After fitting out, an underwater vehicle is levelled by shifting a weight low on its starboard side.

- Needed weight: about 1.8 kg when submerged in fresh water.
- It rests on two rails 268 apart, centre to centre, which run across the vehicle. Each has a 6.5 slot along its top for M5 nuts.
- A hull hangs above the rails. A key from above reaches a screw only if it stands at least 144 from the vehicle's centreline. A side rail begins at 292.
- Under the hull there is 65 of height over the rails at 116 from the centreline, and more further out.
- It must shift across the vehicle freely, and at least 35 each way fore and aft.
- Tipping the vehicle by a degree takes 0.15 N m, and it should end within 1.5 degrees of level.
- No coating to maintain. Two a year.

A weight that is also its own mount can be a length of flat bar. In 304 stainless, 60 × 12 × 370 less its holes is 264 cm³, or 2.1 kg, and 1.8 kg in water. It needs no paint, and at 12 high it lies well under the hull.

The bar lies fore and aft over both rails, with one screw into each. Loosened, it slides across on its slot nuts. For the other direction it has five 5.5 holes at each end, 20 apart, centred on the 268 spacing, so it shifts 40 each way. The length follows: the last holes lie 174 from the middle, with 8 of metal beyond them.

One step changes the pitch by 1.8 × 9.81 × 0.02/0.15 = 2.4°, so the best hole is within 1.2° of level. The work is sawing, drilling in a jig and breaking the edges.

The model, in build123d:

```python
"""Trim bar."""

from build123d import *

BAR = 25.4
FRAME_L = 29 * BAR
MID_Y = FRAME_L / 2
LOWER_CROSS_Y = (MID_Y - 134, MID_Y + 134)
CLEAR = {2: 2.4, 3: 3.4, 4: 4.5, 5: 5.5, 6: 6.6}  # clearance holes by thread
TRIM_BAR = (60, 370, 12)
TRIM_STEP = 20
TRIM_BAR_HOLES = [(0, y - MID_Y + k * TRIM_STEP) for y in LOWER_CROSS_Y for k in range(-2, 3)]
UP, DOWN, AFT, AHEAD, PORT, STARBOARD = (Vector(v) for v in ((0, 0, 1), (0, 0, -1), (0, 1, 0), (0, -1, 0), (1, 0, 0), (-1, 0, 0)))
UNDER = (Align.CENTER, Align.CENTER, Align.MAX)


def spot(at, z=UP, x=None):
    """A place whose z points the given way."""
    return Location(Plane(origin=at, x_dir=x, z_dir=z))


def facing(points, z, way=UP):
    """Places at height z over the points."""
    return [spot((x, y, z), way, PORT) for x, y in points]


def holes(places, d, depth):
    """Holes that go in against each place's z."""
    with Locations(*places):
        Cylinder(d / 2, depth, align=UNDER, mode=Mode.SUBTRACT)


with BuildPart() as part:
    Box(*TRIM_BAR)
    holes(facing(TRIM_BAR_HOLES, TRIM_BAR[2] / 2), CLEAR[5], TRIM_BAR[2])

result = part.part
```
